This part ties a ducted camera quadcopter together and guards its 47 mm propellers, which turn at z 26.8 (floor z 0, origin at the rotors' centre, nose toward −x) on 7 × 16.5 mm motors standing on z 3.5 at (±30.5, ±41.5), leads below, with a 2.8 mm foot stem under each. It meets 33 mm wide covers at z 20 and z 29, fixed at (−38.9, ±7.8), (−28.2, ±10.8), (0, ±13.4) and (34.5, ±6), carries a 50 × 24 mm board on z 29.5 at (±13.6, ±6.8), keeps down 2.5 mm camera trunnions at x −36, z 21.2, and roofs a 23 mm wide battery, top z 24.8, sliding in from the tail. A 3.4 × 7 mm battery plug with a 1 mm rib on each side hangs from the board to z 18.8 at x −14.7, and the motor leads come up to the board at (±24.2, ±11.6). Loads are 12 N up on one foot, 12 N rearward on a guard, 30 N from above and 15 N on the power button over (9, 0), down to 0 °C; 100,000 a year.

Crashes at 0 °C call for an impact grade of polypropylene, and one moulding avoids joints between guards and body. It opens along z, with 0.6° of draft on ribs and posts.

Each ring has a 51.4 mm bore, which leaves 2.3 mm at the blade tips. Its wall is 1.1 mm at the lower edge and ends in a solid lip against ovalling. A bridge joins the two rings of each side.

Two struts and a wider arm hold each pod. With 4 N each over 18.4 mm, a strut sees about 16 MPa near the ring, below PP's 25 to 30 MPa yield. The arm is channelled underneath for the leads.

The motor presses into a 6.92 mm seat, and six ribs along the bore crush on the can, so no glue is needed. A 1 mm deck at z 25 separates battery and board. Six cross beams, 1.3 mm wide, stiffen it against the hand load. Two fingers stop 0.25 mm above the trunnions.

CAD program (CadQuery, mm):

```python
"""Frame."""

import math
from itertools import accumulate
import cadquery as cq

DRAFT = 0.6
LEAN = math.tan(math.radians(DRAFT))
WALL = 1.0
PLAY = 0.25
SIDES = (1, -1)
ROTOR_X, ROTOR_Y = 30.5, 41.5
RING_Z, FLARE_Z, LIP_Z, RING_TOP = 20, 25.5, 28.4, 29
RING_BORE, RING_R, LIP_R, RING_EDGE = 25.7, 26.8, 28.5, 0.4
THROAT_Z, CROWN_R = 27.4, 27.2  # the bore runs straight up to a solid lip, which keeps the ring round
BRIDGE_Z, BRIDGE_HALF, BRIDGE_END_R = 25, 7, 5
GUSSET_X, GUSSET_LENGTH = 27, 17
POD_R, POD_END_R, POD_Z, POD_WAIST, POD_TOP = 5.4, 3.4, 1.4, 9, 16
POD_FLOOR, LEDGE_R = 2.3, 2.8
SLOT_WIDTH, SLOT_TOP = 1.2, 8.3  # the slots run out through the pod's end
ARM_SKEW = 8
STRUT_WIDTH, ARM_WIDTH, STRUT_EDGE = 3.1, 4.4, 0.7
STRUT_BLEND, ARM_BLEND = (2.5, 0.9), (6, 2.2)  # length and spread of the blends into the ring
STRUT_UNDER = [(4.4, 8.2), (14, 15.4), (26.3, RING_Z)]
STRUT_OVER = [(4.4, 14.6), (17, 21.1), (26.3, 23.1)]
ARM_OVER = [(4.4, 14.6), (17, 21.3), (26.3, 24.2)]
CHANNEL_WIDTH, CHANNEL_DEPTH, PINCH_GAP, PINCH_AT = 1.9, 1.1, 1.1, (10, 17)  # nibs in the channel pinch the pair of leads
FOOT_STEM = 2.8
MOTOR_Z = 3.5
POD_BORE, SEAT_LENGTH = 6.92, 2.8
CRUSH_RIBS, CRUSH_D, CRUSH_BORE, CRUSH_TOP = 6, 1.2, 6.98, 14.3  # lengthwise ribs that crush on the can, and the bore between their upper ends
PLAN = [(-52, 0), (-50.5, 4.4), (-46.5, 8.1), (-40, 11.3), (-30, 14.1), (-15, 15.9), (0, 16.4), (15, 16), (27, 15.1), (34, 14.2), (38.3, 12), (40.5, 7), (41, 0)]
BELLY_Z = 10.2
HULL = [(BELLY_Z, -40, 26, 7.4), (10.4, -41, 27.5, 8.8), (11, -42.5, 29.6, 10.5), (12, -44, 31.8, 12.3), (13.3, -45.5, 33.5, 13.8), (15, -47.5, 35.4, 15.3), (17.4, -49.4, 37, 15.95), (RING_Z, -51, 38.2, 16.2)]
BAND = [HULL[-1], (RING_TOP, -52, 41, 16.4)]
SKIRT_Z, SKIRT_X = 26, -37
GLUE = 0.05
DECK_Z, DECK_TOP = 25, 26
NOSE_AT, NOSE_R, NOSE_END, NOSE_LEAN = (-31, 24.5), 11, -28.8, 1.5
RECESS_HALF = 6.5
TILT_X = -36
TILT_Z = 21.2
TRUNNION_D = 2.5
HOOD_HALF, HOOD_Z, HOOD_END, FLEX_SLOT = 4.6, 27.1, -33, 3.6
CELL_SIZE = (37, 20.5, 9)
TAPE = 0.1
SWELL = 0.9
CASE_HALF = 11.5
CASE_Z = 12.9
CASE_WALL = 0.9
CELL_Z = CASE_Z + CASE_WALL + TAPE
CASE_TOP = CELL_Z + CELL_SIZE[2] + SWELL
BAY_HALF = CASE_HALF + PLAY
MOUTH_X, MOUTH_FLARE = 33.5, (4.5, 2.2)
SOCKET_SIZE = (4.2, 9, 5)
TAB_SIZE = (4.8, 0.8, 2.8)
PIN_PITCH = 4
SOCKET_Z = CASE_TOP - SOCKET_SIZE[2]
PLUG_X, PLUG_DEPTH, PLUG_WIDTH, PLUG_RIB, PLUG_GUIDE = -14.7, 3.4, 7, (1.2, 1), (3.4, 2.1)  # its side ribs run in grooved posts of the frame
BOARD_Z = 29.5
BUTTON_X = 9
BEAM_WIDTH, BEAMS = 1.3, [(-21.2, 28.1), (-18.5, 28.6), (BUTTON_X - 1.25, 28.6), (BUTTON_X + 1.25, 28.6), (27.7, 28.9), (30.3, 28.9)]  # x and top of the deck's beams, by the arms and under the button
GATE_AT, GATE_D = (27.2, 0), 2.6  # a post behind the flight board takes the sprue, so that its stub touches nothing
SCREW_CLEAR, SCREW_PILOT, SCREW_WELL, BOSS_D = 1.6, 1.1, 3.1, 3.2
FRONT_SCREWS = [(-28.2, s * 10.8) for s in SIDES]
SPIGOT = 0.8  # the frame's front bosses enter the belly's by so much
NOSE_SCREWS = [(-38.9, s * 7.8) for s in SIDES]
MID_SCREWS = [(0, s * 13.4) for s in SIDES]
TAIL_SCREWS, TAIL_SEAT = [(34.5, s * 6) for s in SIDES], 26.4
BOARD_SCREWS, BOARD_POSTS = ([(-s * 13.6, way * s * 6.8) for s in SIDES] for way in SIDES)
LEAD_X = 24.2
LEAD_Y = 11.6
LEAD_WINDOW = (4, 3.4)
CORNERS = {"front left": (-1, -1), "front right": (-1, 1), "rear right": (1, 1), "rear left": (1, -1)}
DUCTS = {name: cq.Location((sx * ROTOR_X, sy * ROTOR_Y, 0), (0, 0, 1), -sy * (90 + sx * ARM_SKEW)) for name, (sx, sy) in CORNERS.items()}  # local x runs along the arm


def waterline(z, front, tail, half):
    """The body's plan, stretched from front to tail and to a half width."""
    loop = PLAN + [(x, -y) for x, y in PLAN[-2:0:-1]]
    runs = [0, *accumulate(math.dist(a, b) for a, b in zip(loop, loop[1:] + loop[:1]))]
    start, end, widest = PLAN[0][0], PLAN[-1][0], max(y for _, y in PLAN)
    points = [cq.Vector(front + (x - start) * (tail - front) / (end - start), y * half / widest, z) for x, y in loop]
    return cq.Wire.assembleEdges([cq.Edge.makeSpline(points, periodic=True, parameters=runs)])


def lofted(rows):
    return cq.Workplane(obj=cq.Solid.makeLoft([waterline(*row) for row in rows], True))


def band(z0, z1, depth=0):
    """The frame's waist between two heights, depth inside its skin."""
    at = lambda z: tuple(a + (b - a) * (z - RING_Z) / (RING_TOP - RING_Z) + s * depth for a, b, s in zip(*BAND, (0, 1, -1, -1)))
    return lofted([at(z0), at(z1)])


def placed(part, places):
    """Copies of a part at points or locations."""
    return cq.Workplane().pushPoints(list(places)).eachpoint(lambda loc: part.val().moved(loc), True)


def post(d, z0, z1, lean=LEAN):
    """A round boss or hole with draft: d across at z1, wider at z0."""
    way = 1 if z1 > z0 else -1
    height = abs(z1 - z0)
    return cq.Workplane(obj=cq.Solid.makeCone(d / 2 + lean * height, d / 2, height, cq.Vector(0, 0, z0), cq.Vector(0, 0, way)))


def rib(size, z0, z1):
    """A rectangular rib or pocket with draft: size at z1, wider at z0."""
    more = 2 * LEAN * abs(z1 - z0)
    return (
        cq.Workplane(origin=(0, 0, z0))
        .rect(size[0] + more, size[1] + more)
        .workplane(offset=z1 - z0)
        .rect(*size)
        .loft(ruled=True)
    )


def peg(d, z0, z1, lead=0.3):
    """A post with a lead-in at its end."""
    way = 1 if z1 > z0 else -1
    return post(d, z0, z1 - way * lead).union(post(d - 2 * lead, z1 - way * lead, z1, 1))


def pilot(z, depth):
    """A pilot hole with a lead-in, from z downward."""
    hole = cq.Workplane(origin=(0, 0, z - depth)).circle(SCREW_PILOT / 2).extrude(depth)
    return hole.union(post(SCREW_PILOT - 0.2, z, z - 0.45, 0.3 / 0.45))


def behind_nose(gap=0.0):
    """All that lies behind the nose's back face, gap away from it."""
    (x, z), r = NOSE_AT, NOSE_R - gap
    return (
        cq.Workplane("XZ")
        .moveTo(x - r, z)
        .threePointArc((x - r * math.sqrt(0.5), z - r * math.sqrt(0.5)), (x, z - r))
        .polyline([(NOSE_END + gap, z - r), (NOSE_END + gap, 0), (60, 0), (60, 50), (x - r - (50 - z) * math.tan(math.radians(NOSE_LEAN)), 50)], includeCurrent=True)
        .close()
        .extrude(30, both=True)
    )


def above_seam():
    """All that lies above the seam between frame and top cover, which steps down at the nose."""
    corners = [(-60, SKIRT_Z), (SKIRT_X - 1, SKIRT_Z), (SKIRT_X, RING_TOP), (60, RING_TOP), (60, 60), (-60, 60)]
    return cq.Workplane("XZ").polyline(corners).close().extrude(30, both=True)


def bend(a, b, c):
    """The middle of the arc that runs on from the line a-b and ends at c."""
    a, b, c = (cq.Vector(*p) for p in (a, b, c))
    ahead, chord = (b - a).normalized(), c - b
    middle = b + (ahead * chord.Length + chord) * (0.5 / (1 + ahead.dot(chord) / chord.Length))
    return middle.x, middle.y


def strut_edge(lift=0.0):
    """The lower edge of a strut: straight from the pod, then curving over to the ring."""
    a, b, c = ((r, z + lift) for r, z in STRUT_UNDER)
    return cq.Workplane("XZ").moveTo(*a).lineTo(*b).tangentArcPoint(c, relative=False)


def wedge(width):
    """A wall along x that is width thick on the floor and thins upward."""
    low, high = width / 2, width / 2 - LEAN * RING_TOP
    return cq.Workplane("YZ").polyline([(-low, 0), (low, 0), (high, RING_TOP), (-high, RING_TOP)]).close().extrude(40)


def spoke_plan(width, blend, z):
    """A strut from above, at one height: parallel sides that spread into the ring."""
    (length, spread), half = blend, width / 2 - LEAN * z
    start, end = STRUT_UNDER[0][0] - 1, STRUT_UNDER[-1][0]
    x, y = bend((start, half), (end - length, half), (end, half + spread))
    return (
        cq.Workplane(origin=(0, 0, z))
        .moveTo(start, -half)
        .lineTo(end - length, -half)
        .threePointArc((x, -y), (end, -half - spread))
        .lineTo(end, half + spread)
        .threePointArc((x, y), (end - length, half))
        .lineTo(start, half)
        .close()
        .val()
    )


def spoke(width, over, blend):
    a, b, c = over
    plan = cq.Solid.makeLoft([spoke_plan(width, blend, z) for z in (0, RING_TOP)], True)
    return (
        strut_edge()
        .lineTo(*c)
        .threePointArc(bend(a, b, c), b)
        .lineTo(*a)
        .close()
        .extrude(2 * width, both=True)
        .intersect(cq.Workplane(obj=plan))
        .edges()
        .filter(lambda e: e.BoundingBox().xlen > 0.5)
        .fillet(STRUT_EDGE)
    )


def lead_channel():
    """The way of a motor's leads: up a slot in the pod, under the arm and into the body."""
    z0, (r1, z1) = STRUT_UNDER[0][1], STRUT_UNDER[-1]
    nibs = [(r, s * (PINCH_GAP / 2 + 1)) for r in PINCH_AT for s in SIDES]
    return (
        strut_edge(CHANNEL_DEPTH)
        .polyline([(r1 + 3.2, z1 + CHANNEL_DEPTH), (r1 + 3.3, 0), (2, 0), (2.1, z0 + CHANNEL_DEPTH)], includeCurrent=True)
        .close()
        .extrude(3, both=True)
        .intersect(wedge(CHANNEL_WIDTH))
        .cut(cq.Workplane().pushPoints(nibs).circle(1).extrude(RING_TOP))
    )


def motor_seat():
    """The pod's bore: a straight seat above the ledge, then draft and a lead-in."""
    r, mouth = POD_BORE / 2, POD_BORE / 2 + 0.15
    return (
        cq.Workplane("XZ")
        .polyline([(0, POD_FLOOR), (LEDGE_R, POD_FLOOR), (LEDGE_R + 0.05, MOTOR_Z), (r, MOTOR_Z), (r, MOTOR_Z + SEAT_LENGTH), (mouth, POD_TOP - 0.5), (mouth + 0.3, POD_TOP), (mouth + 0.3, POD_TOP + 1), (0, POD_TOP + 1)])
        .close()
        .revolve(360, (0, 0, 0), (0, 1, 0))
    )


def duct():
    """A guard ring with its pod, two struts and the arm, which lies along x."""
    foot, throat, crown = (RING_BORE, RING_Z), (RING_BORE + 0.1, THROAT_Z), (CROWN_R, RING_TOP)
    ring = (
        cq.Workplane("XZ")
        .moveTo(RING_R, RING_Z)
        .lineTo(RING_R + 0.2, FLARE_Z)
        .tangentArcPoint((LIP_R - 0.3, LIP_Z - 0.5), relative=False)
        .threePointArc((LIP_R, LIP_Z + 0.1), (LIP_R - 0.5, RING_TOP))
        .lineTo(*crown)
        .threePointArc(bend(foot, throat, crown), throat)
        .lineTo(*foot)
        .close()
        .revolve(360, (0, 0, 0), (0, 1, 0))
        .faces("<Z")
        .edges(cq.selectors.RadiusNthSelector(0))
        .fillet(RING_EDGE)
    )
    pod = (
        cq.Sketch()
        .polygon([(0, POD_Z), (POD_END_R, POD_Z), (POD_R - 0.08, POD_Z + 1), (POD_R, POD_WAIST), (POD_R - 0.1, POD_TOP), (0, POD_TOP), (0, POD_Z)])
        .vertices(cq.selectors.NearestToPointSelector((POD_R, POD_Z + 1, 0)))
        .fillet(1.6)
        .reset()
        .vertices(cq.selectors.NearestToPointSelector((POD_R, POD_TOP, 0)))
        .fillet(0.7)
        .reset()
    )
    unit = ring.union(cq.Workplane("XZ").placeSketch(pod).revolve(360, (0, 0, 0), (0, 1, 0)))
    unit = unit.union(spoke(ARM_WIDTH, ARM_OVER, ARM_BLEND))
    strut = spoke(STRUT_WIDTH, STRUT_OVER, STRUT_BLEND)
    for turn in (120, 240):
        unit = unit.union(strut.rotate((0, 0, 0), (0, 0, 1), turn))
    crush = peg(CRUSH_D, MOTOR_Z - 0.2, CRUSH_TOP).val()
    slot = rib((3.2, SLOT_WIDTH), 0, SLOT_TOP).val()
    return (
        unit.cut(motor_seat())
        .union(
            cq.Workplane()
            .polarArray((CRUSH_BORE + CRUSH_D) / 2, 180 / CRUSH_RIBS, 360, CRUSH_RIBS)
            .eachpoint(lambda loc: crush.moved(loc), True)
        )
        .cut(cq.Workplane().circle(FOOT_STEM / 2).extrude(POD_WAIST))
        .cut(cq.Workplane().polarArray(POD_R - 0.5, 60, 360, 3).eachpoint(lambda loc: slot.moved(loc), True))
    )


def waisted(half, z0, z1):
    """A bar with draft between two rings, hollowed at its sides to a half width at z0."""
    less = 2 * LEAN * abs(z1 - z0)
    bar = rib((2 * ROTOR_X - 2 * RING_BORE + 1 - less, 2 * half + 6 - less), z0, z1)
    hollow = post(2 * (BRIDGE_END_R + BRIDGE_HALF - half), z1, z0)
    return bar.cut(placed(hollow, [(0, s * (BRIDGE_HALF + BRIDGE_END_R)) for s in SIDES]))


def bridge():
    """The web that ties a front ring to a rear ring, cored out from below."""
    return (
        waisted(BRIDGE_HALF, LIP_Z, BRIDGE_Z)
        .cut(waisted(BRIDGE_HALF - WALL, BRIDGE_Z, LIP_Z - WALL))
        .cut(cq.Workplane().pushPoints([(s * ROTOR_X, 0) for s in SIDES]).circle(RING_R + 0.02).extrude(RING_TOP))
    )


def duct_air():
    """The air in a duct from just above its struts' undersides, out to the middle of the ring's wall."""
    z0, r1, lift = STRUT_UNDER[0][1], STRUT_UNDER[-1][0], STRUT_EDGE + 0.1
    return (
        strut_edge(lift)
        .polyline([(r1 + 0.25, FLARE_Z), (r1 + 0.7, FLARE_Z + 1.6), (LIP_R - 0.6, LIP_Z), (LIP_R - 0.6, 60), (0, 60), (0, z0 + lift)], includeCurrent=True)
        .close()
        .revolve(360, (0, 0, 0), (0, 1, 0))
    )


def gusset():
    """The fill between the rear left ring and the body."""
    rotor = (ROTOR_X, -ROTOR_Y, -0.5)
    return (
        rib((GUSSET_LENGTH, 6), LIP_Z - 0.2, RING_Z)
        .translate((GUSSET_X, -15.3, 0))
        .cut(duct_air().translate(rotor))
        .cut(cq.Workplane(origin=rotor).circle(RING_BORE + 0.2).extrude(RING_TOP))
    )


def hood(more=0.0):
    """The room over the camera, which runs out through the hood's end, or the hood that stands more outside it."""
    end = HOOD_END if more else HOOD_END + PLAY
    return rib((50 + end, 2 * (HOOD_HALF + more)), DECK_Z + (0.3 if more else -0.2), HOOD_Z + more).translate(((end - 50) / 2, 0, 0))


def deck_openings():
    """Windows in the deck: for the camera's cables, the battery plug's tabs, and the motor leads with their plugs."""
    return (
        cq.Workplane(origin=(0, 0, DECK_Z - 0.1))
        .moveTo(HOOD_END + 3.5, 0)
        .rect(8, 2 * HOOD_HALF - 0.2)
        .moveTo(PLUG_X + (PLUG_DEPTH + TAB_SIZE[0]) / 2, 0)
        .rect(TAB_SIZE[0] + 1, PIN_PITCH + 2)
        .pushPoints([(sx * LEAD_X, sy * LEAD_Y) for sx, sy in CORNERS.values()])
        .rect(*LEAD_WINDOW)
        .extrude(DECK_TOP - DECK_Z + 0.2)
    )


def plug_way():
    """The battery plug's way down through the deck, and the grooves for its ribs."""
    way = rib((PLUG_DEPTH + 0.2, PLUG_WIDTH + 0.2), SOCKET_Z, DECK_TOP + 0.1)
    grooves = rib((PLUG_RIB[0] + 0.1, PLUG_WIDTH + 2 * PLUG_RIB[1] + 0.2), SOCKET_Z, DECK_TOP + 0.1)
    return way.union(grooves).translate((PLUG_X, 0, 0))


def mouth():
    """The mouth of the battery bay, flared at its sides and along the deck's edge."""
    (length, spread), start = MOUTH_FLARE, MOUTH_X - 4

    def plan(z):
        half = BAY_HALF + LEAN * (DECK_Z - z)
        side = [(start, half), (MOUTH_X, half), (MOUTH_X + length, half + spread), (MOUTH_X + 3 * length, half + spread)]
        return cq.Wire.makePolygon([cq.Vector(x, y, z) for x, y in side + [(x, -y) for x, y in side[::-1]]], close=True)

    _, front, tail, half = BAND[-1]
    edge = lofted([(DECK_Z, front, tail - 2.6, half + 0.5), (DECK_Z + 0.8, front, tail - 0.6, half + 0.5)])
    return cq.Workplane(obj=cq.Solid.makeLoft([plan(RING_Z - 1), plan(DECK_Z + 0.7)], True)).cut(edge)


def under_deck():
    _, front, tail, half = HULL[-1]
    return lofted([(RING_Z - 1, front + WALL, tail - WALL, half - WALL), (DECK_Z, front + WALL + 0.1, tail - WALL - 0.1, half - WALL - 0.1)])


frame = band(RING_Z, RING_TOP).intersect(behind_nose(GLUE)).cut(above_seam())
frame = frame.union(placed(duct(), DUCTS.values()))
frame = frame.union(placed(bridge(), [(0, s * ROTOR_Y) for s in SIDES]))
frame = frame.union(gusset().mirror("YZ", union=True).mirror("XZ", union=True))

# Rooms above and below the deck, and the mouth of the battery bay
frame = frame.cut(band(DECK_TOP, RING_TOP + 1, WALL)).cut(under_deck()).cut(mouth())

# Bosses, the posts under the flight board, cross beams, and fingers that keep the trunnions down
beams = cq.Workplane()
for x, z in BEAMS:
    beams = beams.union(rib((BEAM_WIDTH, 40), DECK_Z + 0.5, z).translate((x, 0, 0)))
frame = (
    frame.union(placed(peg(BOSS_D, DECK_Z + 0.5, RING_Z - SPIGOT), FRONT_SCREWS))
    .union(placed(rib((2 * WALL, 2.8), DECK_Z + 0.5, RING_Z + 0.2), [(x - 0.6, y * 1.16) for x, y in FRONT_SCREWS]))
    .union(placed(rib(PLUG_GUIDE, DECK_Z + 0.5, SOCKET_Z + 1), [(PLUG_X, s * (PLUG_WIDTH + PLUG_GUIDE[1] + 0.2) / 2) for s in SIDES]))
    .union(placed(post(GATE_D, DECK_Z + 0.5, BOARD_Z), [GATE_AT]))
    .union(placed(post(BOSS_D, DECK_Z + 0.5, BOARD_Z), BOARD_SCREWS))
    .union(placed(post(1.8, DECK_Z + 0.5, BOARD_Z), BOARD_POSTS))
    .union(placed(post(2.6, DECK_Z + 0.5, BOARD_Z), [(BUTTON_X, 0)]))
    .union(beams.intersect(band(DECK_Z, RING_TOP, WALL / 2)))
    .union(placed(post(SCREW_WELL + 1.8, DECK_Z + 0.5, TAIL_SEAT + WALL), TAIL_SCREWS))
    .union(placed(rib((2.3, 1), DECK_Z + 0.5, TILT_Z + TRUNNION_D / 2 + PLAY), [(TILT_X, s * (RECESS_HALF + 0.65)) for s in SIDES]))
    .union(hood(WALL).intersect(behind_nose(0.2)))
)

frame = (
    frame.cut(hood())
    .cut(deck_openings())
    .cut(plug_way())
    .cut(cq.Workplane(origin=(TILT_X - 2, 0, HOOD_Z - 0.5)).box(8, FLEX_SLOT, 2, centered=(False, True, False)))
    .cut(placed(lead_channel(), DUCTS.values()))
    .cut(placed(post(SCREW_WELL, DECK_Z - 1, TAIL_SEAT), TAIL_SCREWS))
    .cut(placed(post(SCREW_CLEAR, RING_Z - 1, DECK_TOP + 0.1), FRONT_SCREWS))
    .cut(cq.Workplane(origin=(0, 0, RING_Z - 1)).pushPoints(NOSE_SCREWS + MID_SCREWS + TAIL_SCREWS).circle(SCREW_CLEAR / 2).extrude(9))
    .cut(placed(pilot(BOARD_Z, 5.5), BOARD_SCREWS))
)

result = frame
```
